Each leg of our spraying drone needs an end piece that fixes it under the hub. Depths are measured down from the underside of the hub's plate, on the leg's axis.

An M5 screw comes down through a 7.5 mm hole in the plate and reaches 11 mm deep. The leg is a 10 mm tube; its end is 14 mm deep, and it has a sideways 3.4 mm hole at 25 mm.

On a hard landing the leg pushes up with about 170 N and bends sideways with up to 10 N m. In flight the tank hangs from the legs and pulls down. The part gets wet with spray, and the leg must come off for repair.

Quantity: four per aircraft, 1,200 a year.

A round part with everything on one axis is quick lathe work, so the socket is turned from 6061 bar and cross-drilled.

It is 14 mm across and 34 mm long. The upper 14 mm is tapped M5 right through. The screw uses 11 mm of that, just over two diameters, and stops 3 mm short of the leg. The lower 20 mm is bored 10.1 mm for the tube, with almost 2 mm of wall.

The flat top covers the 7.5 mm hole and bears on the plate round it. When the leg is bent, the socket tips about the edge of that face, 6.5 mm from the axis, so 10 N m puts about 1.5 kN on the screw, which an M5 carries.

Landing loads go from the tube's end straight into the bore's floor. The cross hole, 9 mm above the mouth, takes an M3 bolt that carries the pull in flight and lets the leg come off.

The part in CadQuery (millimetres):

```python
"""Leg socket. Heights count up from its mouth at z = 0; its top, at z = 34, lies against the underside of the hub's plate."""

import cadquery as cq

LEAD_IN = 0.5
CLEAR = {3: 3.4, 4: 4.5, 5: 5.5}
THIN_D = 10
TUBE_PLAY = 0.1
TEE_WALL = 2
TEE_FLOOR = 1.5
LEG_SOCKET_H, LEG_SOCKET_DEPTH, LEG_SOCKET_BOLT = 34, 20, 9


def tee_sizes(tube):
    """Three sizes shared with the tube tees of the landing frame; the socket uses only the second, the outside diameter round a tube."""
    return tube + 3 * TEE_WALL, tube + 2 * TEE_WALL, tube / 2 + TEE_FLOOR


socket_d = tee_sizes(THIN_D)[1]

socket = (
    cq.Workplane("XY")
    .circle(socket_d / 2)
    .extrude(LEG_SOCKET_H)
    .faces("<Z")
    .workplane()
    .hole(THIN_D + TUBE_PLAY, LEG_SOCKET_DEPTH)
    .faces("<Z or >Z")
    .edges()
    .chamfer(LEAD_IN)
    .faces(">Z")
    .workplane()
    .hole(5)  # M5
)
bolt_hole = (
    cq.Workplane("YZ", origin=(0, 0, LEG_SOCKET_BOLT))
    .circle(CLEAR[3] / 2)
    .extrude(socket_d, both=True)
)

result = socket.cut(bolt_hole)
```
